Nine live aluminium tabs need one insulating support in front of the coils of a 480 V transformer. We make 400 transformers a year.

Datum: the middle of the support's front face; x to the right, z up. Seven terminal tabs, 20 or 24 wide, stand at x −164, −116, −20, 28, 76, 124 and 172. Each is held by two M6 screws at z ±7.5. Two link tabs, 16 wide, stand at x −68 and 204, each on one M6 screw at z 0. The screws reach 15 mm behind the front face.

Steel arms carry the support by M6 bolts at x ±256. The tabs hook back over its top, 17 mm deep, with their undersides at z 22.5 or higher. A 1.5 mm heat shield lies behind it. Steel plates hang behind the tabs from z −18 down, and need a straight edge above them to stop them turning.

Tightening a cable puts up to 12 N m on a terminal tab, in the plane of the face. The air there is hot, and the lugs reach about 85 °C.

The part must insulate, hold threads and stay stiff in warm air. GPO-3, a glass-polyester laminate, does all three and comes as flat bar. It is sawn to length, then drilled and tapped in a jig, which suits 400 a year better than a mould.

At 12 thick it gives the M6 screws two diameters of thread, and with the shield it fits inside the tabs' 17 mm hook. A torque of 12 N m on two screws 15 apart is 800 N on each, or 11 MPa on the laminate.

It is 35 high, which leaves 10 from the screws to either edge. The lower edge, at −17.5, lies 0.5 above the steel plates and keeps them square. The length of 536 leaves 12 beyond each arm bolt. There are sixteen tapped holes and two of 6.6 for the arms.

The part in build123d (millimetres):

```python
"""Terminal bar. Tapped for the screws of the tabs. The origin is on the middle of the back face; the front face, the brief's datum, is on y = -12."""

from build123d import *

M6_CLEAR = 6.6
LIMB_PITCH = 144
LIMB_XS = (-LIMB_PITCH, 0, LIMB_PITCH)
BAR_L = 536
BAR_H = 35
BAR_T = 12
BAR_BOLT_X = 256
X_TAB_X, TAB_PITCH = -20, LIMB_PITCH / 3
H_TAB_X, MID_TAB_X = X_TAB_X + TAB_PITCH, X_TAB_X + 2 * TAB_PITCH
TAB_THREAD = 6
TAB_SCREW_ZS = (-7.5, 7.5)
CLOSING_X = 60
X_TAB_XS = [x + X_TAB_X for x in LIMB_XS] + [MID_TAB_X]  # X1 to X4
H_TAB_XS = [x + H_TAB_X for x in LIMB_XS]  # H1 to H3
LINK_TAB_X, LINK_STAY_X = LIMB_PITCH + CLOSING_X, X_TAB_X - TAB_PITCH
TAB_SCREWS = [(x, z) for x in X_TAB_XS + H_TAB_XS for z in TAB_SCREW_ZS] + [(LINK_TAB_X, 0), (LINK_STAY_X, 0)]

with BuildPart() as bar:
    with BuildSketch(Plane.XZ):
        Rectangle(BAR_L, BAR_H)
        with Locations(TAB_SCREWS):
            Circle(TAB_THREAD / 2, mode=Mode.SUBTRACT)
        with GridLocations(2 * BAR_BOLT_X, 0, 2, 1):
            Circle(M6_CLEAR / 2, mode=Mode.SUBTRACT)
    extrude(amount=BAR_T)

result = bar.part
```
